Small sensor mounts are held on thin plates so that they can be turned to any angle and locked from outside. This part connects mount and plate.

- Plates, with any shim, are 1.5 to 1.9 mm thick, with a 5.2 mm hole or slot. No more than 2 mm is free behind them.
- The mount's sole lies on the plate. It has a blind bore, 5.0 mm in diameter and 7.5 mm deep, square to the sole.
- An M4 cone-point screw enters that bore from the side, 4.2 mm above the sole. Tightening it must pull the mount onto the plate and lock its angle; slackened a little, it must still keep the mount on.
- The sensor weighs 70 g, up to 100 mm from the bore. The sole's nearest edge is 4.8 mm from the bore's axis.
- Eighty a year. Sweat is present.

The side screw has to produce an axial pull, so the stud has a groove with 45° flanks. Measured from under the head, the screw's axis lies at 5.7 to 6.1 mm across the plate thicknesses. The groove's outer flank runs from 5.5 to 6.7 mm, so the cone always bears on it and draws the head against the plate. The groove goes all the way round, which lets the mount lock at any angle, and the flank keeps a slackened mount from lifting off.

The head is 10 mm across and 1.2 mm thick, to fit behind the plate and bridge a 5.2 mm slot. The shank is 4.94 mm in diameter and 8.5 mm long, so it stops short of the bore's end.

The sensor's moment is 0.07 N m. Over the nearest edge that pulls with about 15 N, only 3 MPa in the 2.6 mm root.

The screw pulls far harder. At 0.5 N m it presses with about 0.5 / (0.2 × 0.004) = 625 N, and the 45° flank turns at most as much into pull: about 120 MPa in the root, against some 400 MPa at yield in cold-drawn bar. Friction on the flank leaves about 460 N, which at a coefficient of 0.15 and a radius of 4 mm grips the plate with 0.28 N m, four times the sensor's moment. So the screw is tightened to 0.5 N m and no more: at the 2 N m or so that a hardened M4 set screw itself stands, the root could yield, and a stainless screw is softer and stands less.

It is turned in one chucking from cold-drawn stainless steel 316, with a narrow blade for the groove, and left bare. Blackened free-cutting steel does not withstand sweat: the stud would rust, first where the cone scrapes the flank. The free-cutting 303 turns more easily than 316, but its sulphur lets the salt in sweat pit it; at eighty a year the slower turning costs little. A screw or shim of plain steel would rust against the stud, so stainless ones of the same sizes are asked of the designers of mount and plates. Stainless steel galls on stainless steel, so the screw's cone is greased before it goes in: dry, at a coefficient of 0.3, the flank would leave only about 340 N of pull, and 0.2 N m of grip.

CAD program (CadQuery, mm):

```python
"""Wedge stud, of cold-drawn stainless steel 316, left bare."""

import cadquery as cq

STUD_D = 5
STUD_L = 8.5
STUD_HEAD = (10, 1.2)
STUD_ROOT = 2.6
STUD_GROOVE = 5.5
STUD_ROOT_W = 0.8
LEAD_IN = 0.3
STUD_R = STUD_D / 2 - 0.03
STUD_FLANK = STUD_R - STUD_ROOT / 2
STUD_PROFILE = [(STUD_HEAD[0] / 2, -STUD_HEAD[1]), (STUD_HEAD[0] / 2, 0), (STUD_R, 0), (STUD_R, STUD_GROOVE - STUD_ROOT_W - STUD_FLANK), (STUD_ROOT / 2, STUD_GROOVE - STUD_ROOT_W),
                (STUD_ROOT / 2, STUD_GROOVE), (STUD_R, STUD_GROOVE + STUD_FLANK), (STUD_R, STUD_L - LEAD_IN), (STUD_R - LEAD_IN, STUD_L)]
profile = [(0, -STUD_HEAD[1]), *STUD_PROFILE, (0, STUD_L)]

result = cq.Workplane("XZ").polyline(profile).close().revolve(360, (0, 0, 0), (0, 1, 0))
```
